- Ties a toothed belt, which runs inside a hollow boom, to a slide that travels 250 mm underneath.
- Datum: the belt's smooth back, on the centre line of the boom's slot; y points from the belt toward the slide, z along the boom.
- Belt: 9 mm wide, 3 mm pitch. A separate grooved plate, 23 × 24 mm, presses on its toothed side with two M3 screws at x = ±7.5.
- Slot: 10 mm wide, through a wall from y = 13.6 to 19.6. Brush bristles lie across it outside, coming from the -x side.
- Slide's face: y = 32.6. Two M4 screws come from it, 12 mm apart along z.
- Room inside the boom: to x = 15 while y stays below 7.6, then to x = 7.
- A 6 mm switch magnet sits on one end, at (1, 24).
- Belt pull: 100 N at most, both ways.
- Quantity: 30 a year.

The shape is a T: a foot for the belt and a tongue out through the slot. It is milled from 6061 bar in one piece, so the belt's pull crosses no joint, then tapped and anodised.

The foot is 22 mm wide, 24 mm long and 6 mm thick. It gives the belt eight pitches to lie on, and its M3 threads pass on either side of the 9 mm belt. At 6 mm it stays below the boom's thick corners, which begin at 7.6 mm.

The tongue is 8 mm wide in the 10 mm slot. The pull acts 32.6 mm from the slide, so 100 N bends it with 3.3 N m. Its 24 mm length lies along the pull, and the stress stays near 5 MPa.

The two tongue corners on the -x side are chamfered by 2 mm to part the bristles. Two M4 threads, 12 mm deep, take the slide's screws.

The model, in FreeCAD:

```python
"""Belt clamp. Here y starts at the boom's centre line, so the belt's back lies at y = 10.37; z starts at one end of the clamp."""

import FreeCAD as App
import Part
from FreeCAD import Vector

Y = Vector(0, 1, 0)
SIDES = (-1, 1)
PITCH = {3: 0.5, 4: 0.7, 5: 0.8, 6: 1, 8: 1.25, 10: 1.5, 12: 1.75, 16: 2}
SECTION = 60
TONGUE = 8
TONGUE_CHAMFER = 2
REACH_GUIDE_TOP = 13
PULLEY_D = 18.34
BELT_T = 1.2
BELT_CLAMP_L = 24
BELT_CLAMP_W = 22
BELT_CLAMP_T = 6
SLIDE_V = SECTION / 2 + REACH_GUIDE_TOP


def tapped(at, along, size, depth, blind=True):
    return Vector(*at), along, round(size - PITCH[size], 2), depth + (3 * PITCH[size] if blind else 0), size, depth


BELT_PLATE_SCREWS = [(s * 7.5, 0) for s in SIDES]
BELT_BACK = PULLEY_D / 2 + BELT_T
BELT_CLAMP_HOLES = ([tapped((0, SLIDE_V, BELT_CLAMP_L / 2 + s * 6), -Y, 4, 12) for s in SIDES]
                    + [tapped((u, BELT_BACK, BELT_CLAMP_L / 2 + z), Y, 3, BELT_CLAMP_T, False) for u, z in BELT_PLATE_SCREWS])


def drill(piece, holes):
    """Cuts the holes in the piece."""
    for at, along, d, depth, tap, thread in holes:
        piece = piece.cut(Part.makeCylinder(d / 2, depth, at, along))
        piece = piece.cut(Part.makeCylinder(tap / 2, thread, at, along))
    return piece


def belt_tongue_outline():
    x, c = TONGUE / 2, TONGUE_CHAMFER
    points = [
        (x, 0),
        (x, BELT_CLAMP_L),
        (-x + c, BELT_CLAMP_L),  # these corners part the bristles
        (-x, BELT_CLAMP_L - c),
        (-x, c),
        (-x + c, 0),
        (x, 0),
    ]
    return Part.Face(Part.makePolygon([Vector(u, BELT_BACK, z) for u, z in points]))


clamp = Part.makeBox(BELT_CLAMP_W, BELT_CLAMP_T, BELT_CLAMP_L, Vector(-BELT_CLAMP_W / 2, BELT_BACK, 0))
tongue = belt_tongue_outline().extrude(Vector(0, SLIDE_V - BELT_BACK, 0))
clamp = clamp.fuse(tongue).removeSplitter()
clamp = drill(clamp, BELT_CLAMP_HOLES)

result = clamp
Part.show(result)
```
